A seam next to a robot's rotating joint has ten sunk screw heads and a pin notch, which must be kept free of dust and splashes, and the cover has to come off by hand for service. From the seam's face as zero, the seat is 111 mm across and runs back 11 mm to a shoulder 114 mm across, over which the cover must pass; on the other side comes a foam ring, 1.35 mm thick as fitted, and then a plastic sealing ring 110.8 mm across, which the cover must also hold centred and which reaches from 1.35 to 4.3 mm, where its rim begins. There is oil mist about, and 9,000 are used in a year.

A plain elastic ring seals, holds and comes off without tools. It is compression moulded in NBR, which stands oil.

As moulded it is 110 mm inside, so on the 111 mm seat it is stretched by 0.9% and grips over its whole width, on both sides of the screws. It still grips the sealing ring, which is 0.8 mm larger than its bore. To pass the 114 mm shoulder it stretches by 3.6%, which a hand can manage.

The wall is 1.5 mm, so the fitted band lies flush with the shoulder. It is 15 mm wide: 11 mm fill the seat and 4 mm reach on over the foam and 2.65 mm of the sealing ring, ending 0.3 mm short of its rim. Both outer edges are rounded to 0.5 mm.

The part in OpenSCAD (millimetres):

```openscad
// Large joint band.

$fn = 240;

BAND_T = 1.5;
BAND_GRIP = 0.5;
R = 57;
lip = 11;
front = -64;
mouth = -69;
SLIDE_RIM = 0.7;
rounding = 0.5;

// The rubber band of a seam, as moulded: under size across its whole width, so that it seals on both sides of screws and pin.
// By default it is 0.5 wider than its seat; here it reaches on to the plastic sealing ring.
module band(over = BAND_GRIP) {
    outer = R - BAND_GRIP;
    rotate_extrude()
        hull() {
            translate([outer - BAND_T, -lip])
                square([BAND_T - rounding, lip + over]);
            for (z = [-lip + rounding, over - rounding])
                translate([outer - rounding, z])
                    circle(r = rounding, $fn = 48);
        }
}

band(front - mouth - SLIDE_RIM - 0.3);
```
